An FPV camera, 19 to 20 mm wide, hangs between two upright plates whose inner faces are 25 mm apart. This part holds it on the left and keeps vibration from it.
- The plate is 2.5 mm thick. Its opening has corners (y, z) at (−88.6, 20.5), (−86, 18.2), (−83.2, 19.2), (−82.6, 22.3), (−77.2, 23.2), (−72.2, 29.2), (−66.5, 27), (−64.6, 29.6), (−67.4, 34) and (−84.4, 31.5), rounded 1 to 2 mm. Its outer edge is chamfered 0.3 mm.
- The camera's M2 side screw is on (−84.8, 22.8). The camera tilts 0 to 35° about it and must stay where it is set.
- Inside, keep clear of a 5 mm bar at (−62, 35.3), of an 8.6 mm sleeve round it that ends 3.3 mm from the plate, and of a cover whose underside lies 2.2 mm below a line rising 10.5° to the rear from (−87.5, 36.7).
- It must go in and come out by hand, without glue.
- Sun, cold and wet. 300 a year.

Damping, grip and fitting by hand all ask for rubber. Silicone keeps its softness in cold and sun, and is pressed in a simple mould.

The part works as a grommet. Its body fills the opening and is 0.1 mm larger all round, so it sits tight. Outside, a bead stands 0.35 mm over the edge and 0.6 mm proud, and buttons the part into the plate. The opening's chamfer leaves only 0.05 mm of the bead on the plate's face, but to slip back inward the bead must still shrink by 0.35 mm, and a fitted camera holds the flange against the plate. A bead this small also strips out of the mould.

Inside is a flange 3.1 mm thick. A 19 mm camera leaves (25 − 19) / 2 = 3 mm, so the flange is squeezed by 0.1 mm. A 20 mm camera squeezes it by 0.6 mm. That pressure and the side screw hold the tilt.

The flange spreads at least 1 mm past the opening's edge all round, but its top stays 1 mm under the cover and its rear edge clears the bar. Its inner face stays 0.2 mm short of the sleeve's end. A 2 mm hole takes the M2 screw.

The part in CadQuery (millimetres):

```python
"""Left camera insert. A silicone grommet, whose flange the camera squeezes.

x is the brief's y, to the rear, and y is its z, up; z = 0 is the plate's inner face, and z grows outward."""

from math import cos, radians, sin
import cadquery as cq


def turned(point, angle):
    """A point of the plane, turned about the origin."""
    x, y = point[:2]
    return x * cos(radians(angle)) - y * sin(radians(angle)), x * sin(radians(angle)) + y * cos(radians(angle))


PLATE_T = 2.5
BAY = 25
CAGE_W = BAY  # between the inner faces of the two plates
BEAK_FRONT = (-87.5, 36.7)
BEAK_SLOPE = 10.5
EYE = [(-88.6, 20.5, 2), (-86, 18.2, 2), (-83.2, 19.2, 1.5), (-82.6, 22.3, 1), (-77.2, 23.2, 2), (-72.2, 29.2, 1.5), (-66.5, 27, 2),
       (-64.6, 29.6, 2), (-67.4, 34, 2), (-84.4, 31.5, 1.5)]
EYE_FLANGE = [(-90.3, 19.5, 2), (-86.8, 16.5, 2), (-82.3, 18, 1.5), (-81.3, 21, 1), (-76.5, 22, 2), (-71.8, 27, 1.5), (-66, 25.8, 2), (-63.3, 29.5, 2)]
FLANGE_TOP = [(21.3, -3.2, 2), (2, -3.2, 1.5)]  # along and over the sloping line of the cover
CAMERA_W, CAMERA_AXIS, CAMERA_HOLE = 19, (-84.8, 22.8), 2  # micro FPV camera, 19 to 20 wide, M2 side screws, 0 to 35 degrees
EYE_PROUD, EYE_BEAD = 0.6, 0.35  # the bead that buttons the insert into the plate
EYE_SQUEEZE = 0.1  # of the silicone, in the eye and on each side of the narrowest camera
FLANGE_T = (CAGE_W - CAMERA_W) / 2 + EYE_SQUEEZE


def outline(corners):
    """A polygon with a radius at each corner."""
    wire = cq.Wire.makePolygon([cq.Vector(x, y, 0) for x, y, _ in corners], close=True)
    for x, y, r in corners:
        corner = min(wire.Vertices(), key=lambda v: (v.Center() - cq.Vector(x, y, 0)).Length)
        wire = wire.fillet2D(r, [corner])
    return cq.Workplane("XY").add(wire).toPending()


def on_beak(way, height):
    """The brief's (y, z) of a point given along and over the sloping line of the cover."""
    y, z = turned((way, height), BEAK_SLOPE)
    return BEAK_FRONT[0] + y, BEAK_FRONT[1] + z


bead = (
    outline(EYE)
    .offset2D(EYE_BEAD)
    .extrude(EYE_PROUD)
    .faces(">Z")
    .edges()
    .fillet(EYE_BEAD)
    .translate((0, 0, PLATE_T))
)
plug = outline(EYE).offset2D(EYE_SQUEEZE).extrude(PLATE_T)
flange = (
    outline(EYE_FLANGE + [(*on_beak(way, height), r) for way, height, r in FLANGE_TOP])
    .extrude(-FLANGE_T)
    .faces("<Z")
    .edges()
    .fillet(0.8)
)
camera_hole = (
    cq.Workplane("XY", origin=(*CAMERA_AXIS, -FLANGE_T))
    .circle(CAMERA_HOLE / 2)
    .extrude(FLANGE_T + PLATE_T + EYE_PROUD)
)

result = plug.union(bead).union(flange).cut(camera_hole)
```
